- Lines up two cast aluminium ring segments, end to end, and backs the weld that joins them. The weld goes right through the wall and is made from outside.
- Datum: centre of the hollow section, in the plane of the joint.
- Hollow: 51 mm wide at mid-height and 63 mm high. Both side walls lean inward by 1.5° above and below mid-height. Inside corners R8.5, cast walls 3.5 mm.
- One side wall is straight along the ring; the other curves away by 0.4 mm at 20 mm from the joint.
- It goes in from the open end of one segment, and the other slides over it. It can't be reached later.
- Two serve each joint, one in the upper half and one in the lower.
- No duty after welding, but it stays inside for good and flies.
- 360 a year.

A closed sleeve would have to match a cast hollow all round, and castings vary. Two shallow channels, one above and one below, can each be set against their own half before they are tacked.

Each is 2 mm 5052, laser cut and bent twice. The strip is 40 mm wide, which puts 20 mm into each segment: enough to align them, and little weight to carry for good. The legs lean with the cast draft, so the bends are 88.5° and not square. That leaves 0.2 mm at each side at the joint. The outside of each bend is about R9, which clears the casting's R8.5 corner, so the web can lie flat on the ceiling.

The legs stop 0.1 mm short of mid-height, so the two channels all but meet. A 3 mm gap between them would let both seat when the hollow is cast a little low, with no fitting. But it would also leave 3 mm of the weld in each side wall with nothing behind it, where the root can sag or stay open. So the blank is cut 0.5 mm longer at each leg end than the program draws it, which serves a hollow up to 1 mm too high. Before they are tacked, each pair is tried in both segments and the leg ends are filed until both webs seat in the lower hollow, with no more than 0.3 mm between the ends. The pair is tacked at that height, or the other segment may not slide over it.

CAD program (FreeCAD, mm):

```python
"""Splice backing. Two of these, set against the cast walls and tacked, line up a splice and back its full-penetration weld."""

import math

import FreeCAD as App
import Part
from FreeCAD import Vector

RING_IN = 520
RING_OUT = 578
RING_WALL, RING_DRAFT = 3.5, 1.5
ARM_SIDE = 70
# The gap is as filed to fit; the blank is cut 0.5 longer at each leg end
BACKING_T, BACKING_WIDTH, BACKING_BEND_R, BACKING_GAP, BACKING_PLAY = 2, 40, 7, 0.2, 0.2  # inside each splice


def folded(points, thickness, radius, width):
    """A bent sheet, from the corners of its middle line in XZ, centred on y = 0."""
    line = [Vector(x, -width / 2, z) for x, z in points]
    normals = [(b - a).cross(Vector(0, 1, 0)).normalize() for a, b in zip(line, line[1:])]
    # At a bend, the step to the corner of the sheet's face runs along the mitre
    mitres = [(m + n) * (1 / (1 + m.dot(n))) for m, n in zip(normals, normals[1:])]
    steps = [s * (thickness / 2) for s in [normals[0]] + mitres + [normals[-1]]]
    outer = [p + s for p, s in zip(line, steps)]
    inner = [p - s for p, s in zip(line, steps)]

    sheet = Part.Face(Part.makePolygon(outer + inner[::-1] + outer[:1])).extrude(Vector(0, width, 0))
    for corners, bend_r in ((inner[1:-1], radius), (outer[1:-1], radius + thickness)):
        middles = [c + Vector(0, width / 2, 0) for c in corners]
        edges = [e for e in sheet.Edges if any((e.CenterOfMass - m).Length < 1e-3 for m in middles)]
        sheet = sheet.makeFillet(bend_r, edges)
    return sheet


def backing_line():
    half, top = (RING_OUT - RING_IN - BACKING_T) / 2 - RING_WALL - BACKING_PLAY, (ARM_SIDE - BACKING_T) / 2 - RING_WALL
    shoulder = half - top * math.tan(math.radians(RING_DRAFT))
    return [(-half, BACKING_GAP / 2), (-shoulder, top), (shoulder, top), (half, BACKING_GAP / 2)]


backing = folded(backing_line(), BACKING_T, BACKING_BEND_R, BACKING_WIDTH)

result = backing
Part.show(result)
```
